This part carries a lamp's head, tilts with it and lets the wires through. Datum is the centre of its tilt axis; the head lies forward.

- It turns in a shell of 16.2 mm bore, tilting 65° down and 26.5° up, on two cross pins 4 mm thick and 6 mm long that end 10 mm from the centre. A cup with a spherical seat of 8 mm radius presses on it from behind with 330 N.
- The shell's notch for the neck is 10.6 mm wide.
- The head's parts stack up from 19.5 mm ahead of the centre: 15.1 mm in all, ending in an M10x1 nut. One has a D-shaped hole, 10.2 mm with its flat 4.3 mm from the axis, and must not turn.
- Wires in a 5 mm sleeve enter from behind. At the front they leave through a bush, 7 mm across and 5 mm long.

The head's weight makes 0.15 N m. Yearly number: 3,000.

The wires set the inside. A 6.5 mm bore takes the sleeve, and behind the centre it becomes a slot 7 mm wide, so the sleeve can swing with the tilt. Between them it opens over lips of 10 mm radius, which bend the sleeve gently.

The pins are pressed into 3.97 mm holes. Their inner ends stop 4 mm from the axis, 0.5 mm outside the slot, and cannot touch the sleeve.

The neck is 10 mm, 0.3 mm clear of the notch on each side, with 1 mm fillets. A collar 16 mm across and 3 mm thick backs the stack. The stem beyond is 15.5 mm long, 0.4 mm more than the stack, and a flat 4.2 mm from the axis drives the D-hole. At its tip a 7 mm seat holds the bush.

The part is turned from C360 brass, with the whole ball in one chucking so that it stays round; flat, holes and wireway are milled. It is chromed.

The model, in CadQuery:

```python
"""Swivel ball. Ball, neck, collar and threaded stem, with a flat that drives the D-hole and a seat for the bush.
The origin is the centre of the tilt axis; +z points forward, to the head."""

from math import sqrt
import cadquery as cq

THREAD = 10
CHAMFER = 0.7
BALL_R, STEM_FILLET, STEM_BORE = 8, 1, 6.5
COLLAR_D, COLLAR_T, COLLAR_Z, STEM_L, STEM_FLAT = 16, 3, 19.5, 15.5, 4.2
FAN_W, LIP_R, LIP_Z = 7, 10, 9.5   # the wires bend over round lips, which leave the bore at this height
WAY_R = LIP_R + STEM_BORE / 2
PIN_SEAT = 3.97
SHELL_D = 20
BUSH_D = 7
BUSH_L = 5


def wireway():
    """The ball's bore opens into two round-bottomed grooves, which curve away over the lips."""
    way = (
        cq.Workplane("XY", origin=(0, 0, LIP_Z))
        .center(0, BALL_R)
        .slot2D(2 * BALL_R + STEM_BORE, STEM_BORE, 90)
        .revolve(90, (0, -WAY_R - BALL_R), (-1, -WAY_R - BALL_R))
    )
    half = cq.Workplane("XZ").rect(10 * SHELL_D, 10 * SHELL_D).extrude(5 * SHELL_D)
    return way.intersect(half).mirror("XZ", union=True)


under, tip = COLLAR_Z - COLLAR_T, COLLAR_Z + STEM_L
bush_floor, grooves = tip - BUSH_L - 1, wireway()
neck = (THREAD / 2, sqrt(BALL_R ** 2 - THREAD ** 2 / 4))

ball = (
    cq.Workplane("XZ")
    .moveTo(0, -BALL_R)
    .threePointArc((BALL_R, 0), neck)
    .polyline([(THREAD / 2, under), (COLLAR_D / 2, under), (COLLAR_D / 2, COLLAR_Z), (THREAD / 2, COLLAR_Z),
               (THREAD / 2, tip - CHAMFER), (THREAD / 2 - CHAMFER, tip), (BUSH_D / 2, tip), (BUSH_D / 2, bush_floor),
               (STEM_BORE / 2, bush_floor - 0.1), (STEM_BORE / 2, LIP_Z), (0, LIP_Z)], includeCurrent=True)
    .close()
    .revolve(360, (0, 0), (0, 1))
    .edges("%CIRCLE")
    .filter(lambda e: abs(e.radius() - THREAD / 2) < 0.01 and e.Center().z < COLLAR_Z - 1)
    .fillet(STEM_FILLET)
)

fan = cq.Workplane("XY").rect(FAN_W, SHELL_D).extrude(-SHELL_D)
pin = cq.Workplane("YZ").circle(PIN_SEAT / 2).extrude(SHELL_D, both=True)
flat = cq.Workplane("XY", origin=(STEM_FLAT, 0, COLLAR_Z)).box(THREAD, THREAD, STEM_L, centered=(False, True, False))

result = ball.cut(fan).cut(grooves).cut(pin).cut(flat)
```
